- One of nine coils in a small servo motor, each round its own stator tooth; three in series make a phase.
- Tooth: 5.5 mm wide, 63 mm long, under 0.25 mm of film. Rounded saddles cover both ends.
- Slot: between radii 15.2 and 21.6 mm, lined with the same film. A lane 1.8 mm wide on its centre line must stay free for the winding needle.
- Flux: each turn links 0.456 mWb at its peak, and the coil must link at least 14.4 mWb.
- Current: 3.3 A continuous, 15 A peak. Resistance up to 0.42 ohm at 20 °C.
- Both ends come out at the rear, through a circuit board whose far face is 79.6 mm behind the stack's front face.
- Needed: 7,200 a year.

The flux settles the turns: 14.4/0.456 = 31.6, so 32. The resistance settles the wire. The coil takes about 5.4 m, and copper of 0.55 mm has 0.238 mm², which gives 0.39 ohm.

It is enamelled copper wire, laid straight onto the tooth by a needle. A layer takes 0.62 mm. The slot is 5.9 mm deep between its films, so nine rows fit. The layers hold 9, 8, 8, 5 and 2 turns; the last two are short because the slot narrows toward the bore and the lane must stay open.

The first layer has one row more than the next, at the slot's bottom. The start lies there, and the other layers pass it without crossing. Layers change at the rear only, so the front head stays low. Both ends run 17.5 mm behind the stack, 0.9 mm beyond the board, for soldering.

The part in build123d (millimetres):

```python
"""Coil."""

from build123d import *

STACK_L = 63
TOOTH_W = 5.5
SLOT_BOTTOM = 21.6
LINER_T = 0.25
LINER_OVER = 3
WIRE, LAY, CROSSOVER, COIL_TAIL = 0.55, 0.62, 0.7, 17.5  # bare and enamelled; the layers' step and the ends' length at the rear
COIL_ROWS = [range(8, -1, -1), range(8), range(7, -1, -1), range(3, 8), range(7, 5, -1)]  # of each layer, as wound; row 0 is next to the bore


def coil_runs():
    """The straight runs of one coil round the tooth on +Y, as pairs of points. Half circles join them.

    The first layer has one row more, so that the start passes the others; the last two stop short of the needle's lane. Layers change at the rear."""
    turns = [(layer, row) for layer, rows in enumerate(COIL_ROWS) for row in rows]
    rear = [-STACK_L - LINER_OVER - CROSSOVER * (b[0] if b[1] - a[1] > 1 else (a[0] + b[0]) / 2) for a, b in zip(turns, turns[1:])]
    rear = [-STACK_L - COIL_TAIL, *rear, -STACK_L - COIL_TAIL]
    runs = []
    for k, (layer, row) in enumerate(turns):
        x, y = TOOTH_W / 2 + LINER_T + (layer + 0.5) * LAY, SLOT_BOTTOM - LINER_T - (len(COIL_ROWS[0]) - row - 0.5) * LAY
        runs += [(Vector(-x, y, rear[k]), Vector(-x, y, LINER_OVER)), (Vector(x, y, LINER_OVER), Vector(x, y, rear[k + 1]))]
    return runs


runs = coil_runs()
with BuildPart() as part:
    with BuildLine() as path:
        for (start, end), following in zip(runs, [*runs[1:], None]):
            Line(start, end)
            if following:
                TangentArc(end, following[0], tangent=(end - start).normalized())
    with BuildSketch(Plane(origin=runs[0][0])):
        Circle(WIRE / 2)
    sweep(path=path.wire())

result = part.part
```
